We need a small panel at the back of a reception robot to hold its main switch and charging jack. It sits in a recess of the back cover, 121 x 41 mm with 8 mm corners. Datum is the middle of that recess, seen from behind.

Two screw seats for 2.9 mm screws lie at x ±52. Between them the cover is open, 88 mm wide and 26 mm high. The rocker switch needs a 19.2 x 13 mm cut-out; it has a 21 x 15 mm frame, and catches that spring out 2.1 mm behind it. The jack has an 8 mm thread and a 13 mm nut behind the panel.

The panel takes a thumb on the switch and the push and pull of a plug. Technicians take it off to change the switch or the jack. Quantity: 1,500 a year. It is in plain view.

Everything here is flat, so the panel is die-cut from grained ABS sheet, and needs no mould of its own. The grain gives the visible face its finish.

The sheet is 2 mm thick, because the switch's catches open 2.1 mm behind its frame; a thicker panel would keep them from springing out. The outline is 120 x 40 mm with 7.5 mm corners, which leaves 0.5 mm all round in the recess.

Switch and jack sit at x -24 and +24, well inside the 88 mm opening. The jack's 13 mm nut has room to turn there, and a plug stays clear of the rocker. The jack's hole is 8.2 mm for its 8 mm thread. Two 3.4 mm holes at x ±52 take the screws, which hold the panel against the pull of a plug. Its push goes into the floor of the recess, on which the panel lies 7 mm deep above and below the opening.

The model, in build123d:

```python
"""Port cover."""

from build123d import *

M3_CLEAR = 3.4
SHEET = 2
PORT_W = 120
PORT_H = 40
PORT_R = 7.5
PORT_FIX = 52
SWITCH_X, SWITCH_HOLE, JACK_X, JACK_HOLE = -24, (19.2, 13), 24, 8.2  # cut-outs of a 21 x 15 rocker switch and a 5.5 x 2.1 jack

with BuildPart() as cover:
    with BuildSketch():
        RectangleRounded(PORT_W, PORT_H, PORT_R)
        with Locations((SWITCH_X, 0)):
            Rectangle(*SWITCH_HOLE, mode=Mode.SUBTRACT)
    extrude(amount=SHEET)
    with Locations((JACK_X, 0)):
        Hole(JACK_HOLE / 2)
    with Locations((PORT_FIX, 0), (-PORT_FIX, 0)):
        Hole(M3_CLEAR / 2)

result = cover.part
```
